Please design the passive link that keeps a gripper finger parallel while a second link drives it. It turns on a 4 mm pin held in the gripper's case and on another 4 mm pin held in the finger, 55 mm apart, and swings from 6° to 59° off the gripper's axis. In the case it moves in a slot 10.0 mm wide, whose side lies 11 mm from the pivot toward the gripper's middle. The driving link shares that slot: when the gripper is fully open, the centre of its tail's 5 mm round end comes to 10.27 mm from this link's case pivot. In the finger it sits in a fork 9.9 mm wide, with the fork's floor 6.9 mm beyond the pin. Gripping pulls on it with up to 77 N. A heavy load can also push the finger 21 N sideways, along the pins, at up to 82 mm from the case pivot. Wet leaves and sap. 200 a year.

The pull is small; the sideways push and the slots decide the section. I use 9.53 mm 6061 plate, which fills the fork to within 0.19 mm a side and so keeps the finger from rocking along its pins. Rolled plate can be several tenths of a millimetre thicker, so it is gauged before cutting and none over 9.6 mm is used: with 0.05 mm of paint on each face and on each wall of the fork, that still leaves 0.05 mm a side.

The shape is a straight bar 10 mm wide with round ends. The 5 mm end radius turns freely in front of the fork's floor, with 1.9 mm to spare. At the case end it passes the driving link's tail with only 0.27 mm to spare, so that end is dressed to no more than 5 mm about its hole before painting. If this link took the whole sideways push, the section through a pin hole would see 21 x 82 / 90 = 19 MPa.

Laser cutting gives the outline without tooling. The pin holes are reamed afterwards in a jig to 4.03 mm, so the link turns freely on both pins. Tumbling rounds the edges; paint keeps sap off, with the holes masked.

The model, in FreeCAD:

```python
"""Inner knuckle, drawn leaning 40 degrees off the gripper's axis.

The origin lies on that axis, in the gripper's mounting face; z runs toward the fingertips, and the pins lie along x.
The case pivot is at y = 20, z = 67.
"""

import math
import FreeCAD as App
import Part
from FreeCAD import Vector

INNER_PIVOT = (20, 67)
CRANK, CRANK_LEAN, CRANK_W, CRANK_T, PIN_D = 55, 40, 10, 9.53, 4
INNER_PIN = (INNER_PIVOT[0] + CRANK * math.sin(math.radians(CRANK_LEAN)), INNER_PIVOT[1] + CRANK * math.cos(math.radians(CRANK_LEAN)))


def bar_outline(points, width, x):
    """A sketch of a round-ended bar through the points."""
    p, q = (Vector(x, *point) for point in points)
    along = (q - p).normalize() * (width / 2)
    side = Vector(0, along.z, -along.y)
    return Part.Face(Part.Wire([
        Part.LineSegment(p + side, q + side).toShape(),
        Part.Arc(q + side, q + along, q - side).toShape(),
        Part.LineSegment(q - side, p - side).toShape(),
        Part.Arc(p - side, p - along, p + side).toShape(),
    ]))


def pin_hole(at, width):
    return Part.makeCylinder((PIN_D + 0.03) / 2, width + 2, Vector(-width / 2 - 1, *at), Vector(1, 0, 0))


def inner_knuckle_holes():
    return [pin_hole(INNER_PIVOT, CRANK_T), pin_hole(INNER_PIN, CRANK_T)]


part = bar_outline([INNER_PIVOT, INNER_PIN], CRANK_W, -CRANK_T / 2).extrude(Vector(CRANK_T, 0, 0))
for hole in inner_knuckle_holes():
    part = part.cut(hole)

result = part
Part.show(result)
```
